Students lean on the ends of our slotted bench top, and the sawn plank ends are sharp. Cover them. Each end is a row of fifteen planks, 20 mm thick and 1,050 mm long over the row, with open slots 8.2 mm wide in the top.

The cover also has to come off by hand, without tools, whenever a teacher slides new nuts into the slots, and go back on many times. It must not stand far above the top, because plates slide close to the edge. Below, the planks overhang the frame by 50 mm, so there is space for fingers. The only load is a hand or a sleeve catching it. Two ends per bench, 200 pieces a year.

Something that is pulled off by hand and pushed back should hold by its own spring, so this is a PVC channel cut to 1,050 mm, one piece across all fifteen planks. It has no screws and no holes.

The back wall is 1.5 mm thick. Two lips reach 6 mm over the planks, above and below. At their roots they are 20.5 mm apart, so the channel seats fully on a 20 mm plank. Toward their tips they close to 19.2 mm, so each lip is sprung open by 0.4 mm if plank and channel are true to size.

Both are extruded and can each be about 0.2 mm off. At worst that takes 0.4 mm of the 0.8 mm of grip and leaves 0.4 mm. Tips 19.7 mm apart would have only 0.3 mm to lose, and the strip could sit loose. Off the other way, a 20.2 mm plank meets roots that are 20.3 mm apart, and the strip still seats; roots drawn at 20.1 mm would come out at 19.9 mm and stop it. This room is cut from the inside of the lips, which leaves them 1.2 mm thick there.

Square tips would butt on the sawn ends, so their inner edges have 0.8 mm chamfers. These open the mouth to 20.8 mm, and the tips ride over the planks. The strip is peeled off from one end, so that a hand works against the grip of a short length at a time.

On the planks, the upper lip stands about 1.5 mm above the bench top, and nothing else does. The two outer corners have 0.7 mm chamfers where hands and sleeves pass.

CAD program (FreeCAD, mm):

```python
"""Edge strip."""

import FreeCAD as App
import Part
from FreeCAD import Vector

PLANK_T = 20
PLANKS = 15
SLOT_PITCH = 35
PLANK_PITCH = 2 * SLOT_PITCH
STRIP_LIP, STRIP_WALL, STRIP_GRIP, STRIP_LEAD = 6, 1.5, 0.4, 0.8  # the grip is each lip's; the lead is the chamfer inside its tip


def outline(points):
    vectors = [Vector(x, y, 0) for x, y in points]
    return Part.Face(Part.makePolygon(vectors + vectors[:1]))


def strip_section():
    """A channel whose lips spring onto the planks' ends; it pulls off to let nuts into the slots."""
    inside, outside = PLANK_T / 2 + 0.25, PLANK_T / 2 + STRIP_WALL  # the roots clear a thick plank
    tip = PLANK_T / 2 - STRIP_GRIP
    half = [
        (STRIP_WALL, outside - 0.7),
        (STRIP_WALL - 0.7, outside),
        (-STRIP_LIP, outside - STRIP_GRIP),
        (-STRIP_LIP, tip + STRIP_LEAD),
        (STRIP_LEAD - STRIP_LIP, tip),
        (0, inside),
    ]
    return outline(half + [(x, -y) for x, y in half[::-1]])


def make_edge_strip():
    length = PLANKS * PLANK_PITCH
    section = strip_section().translated(Vector(0, 0, -length / 2))
    return section.extrude(Vector(0, 0, length))


result = make_edge_strip()
Part.show(result)
```
